- Job: take 45 mA at 24 V from the level below to the lamp of one signal-tower tier. The lower end is a sprung pin that makes contact as the tier is twisted on.
- Datum: tier axis and lower edge; heights go up, angles count from the pin.
- Pin: upright at radius 15 mm, 0°. Guides hold it at heights 22 to 23 and 52.6 to 55.6 mm; they will be bored 0.1 mm wider than the wire.
- Mating contact: a 1.2 mm cross wire at height 6.5 mm. It pushes the pin aside by 0.7 mm and is wiped at each twist. Wanted force: 2 to 4 N.
- Parts below reach up to height 4.5 mm.
- Socket plate: top at height 57.6 mm. The wire crosses on it to radius 18.5 mm, −33°.
- Lamp contact: a claw grips the wire's upright there, at height 61 to 61.25 mm.
- Ceiling: height 65.7 mm.
- −25 to +50 °C, 60,000 a year.

One bent wire can be both conductor and spring, so nothing has to be joined between pin and lamp contact. Phosphor bronze does both jobs, and tin keeps the wiped contact clean. A wire former suits 60,000 a year.

**Diameter.** The contact force decides it. The pin overhangs its lower guide by 15.5 mm, with about 30 mm between the guides. Their play lets the pin lean by 0.05 + 0.1 x 15.5 / 30 = 0.1 mm before it bends, so only 0.6 of the 0.7 mm counts. At 1.2 mm across, 3 x 110,000 x 0.102 x 0.6 / (15.5² x 45.5) = 1.85 N, which is 0.15 N short of the wanted 2 N. So the wire is 1.25 mm across: 3 x 110,000 x 0.120 x 0.6 / (15.5² x 45.5) = 2.2 N, and 2.5 N if the guides leave no play. The designers of the guides and the claw are given this size; the guides' bores become 1.35 mm. A 1 mm wire would give only about 1 N. The bending stress is 2.2 x 15.5 / 0.19 = 180 MPa, from which drawn bronze wire springs back.

**Ends.** The pin stops at height 5.4 mm: past the whole thickness of the mating wire, yet 0.9 mm clear of the parts below. The other end stands at 62.3 mm, about 1 mm above the claw.

**Bends.** Both have a radius of 2.5 mm on the centreline. The upper one ends at height 60.7 mm, so the claw grips straight wire.

The part in build123d (millimetres):

```python
"""Feed wire."""

from math import cos, radians, sin
from build123d import *

WALL = 2
PITCH = 57.7
WIRE_D, MATE_D = 1.25, 1.2  # this wire, and the cross wire that its pin touches
BEND_R = 2.5
PIN_R, PIN_Z, PRELOAD = 15, 5.4, 0.7  # each contact wants 2 to 4 N; with play in the guides, 0.7 gives 2.2 N
LEG_R, LEG_Z, LEG_TIP = PIN_R + (WIRE_D + MATE_D) / 2 - PRELOAD, 6.5, 2.5
LAMP_RISER = 33
SOCKET_Z = 55.6
PAD_H = 3.4
LEAF_Z = SOCKET_Z + WALL + PAD_H
JOG_Z = SOCKET_Z + WALL + WIRE_D / 2  # the wires lie on the socket, which sets the height of their tips


def polar(r, angle, z=0):
    return Vector(r * cos(radians(angle)), r * sin(radians(angle)), z)


def riser(at, z=0):
    """Upright of a wire whose leg touches its pin on +x."""
    return polar(LEG_R / cos(radians(at)), at, z)


def wire_path(pin_at, riser_at, top=None):
    """Pin, jog, upright and, unless it ends at top, the leg that the next module's pin meets on +x"""
    start = [polar(PIN_R, pin_at, PIN_Z), polar(PIN_R, pin_at, JOG_Z), riser(riser_at, JOG_Z)]
    return start + ([riser(riser_at, top)] if top else leg(riser_at, PITCH + LEG_Z))


def leg(riser_at, z):
    return [riser(riser_at, z), Vector(LEG_R, -LEG_TIP, z)]


FEED_PATH = wire_path(0, -LAMP_RISER, LEAF_Z + 1.3)
corners = FEED_PATH

with BuildPart() as wire:
    with BuildLine():
        FilletPolyline(*corners, radius=BEND_R)
    with BuildSketch(Plane(corners[0])):
        Circle(WIRE_D / 2)
    sweep()

result = wire.part
```
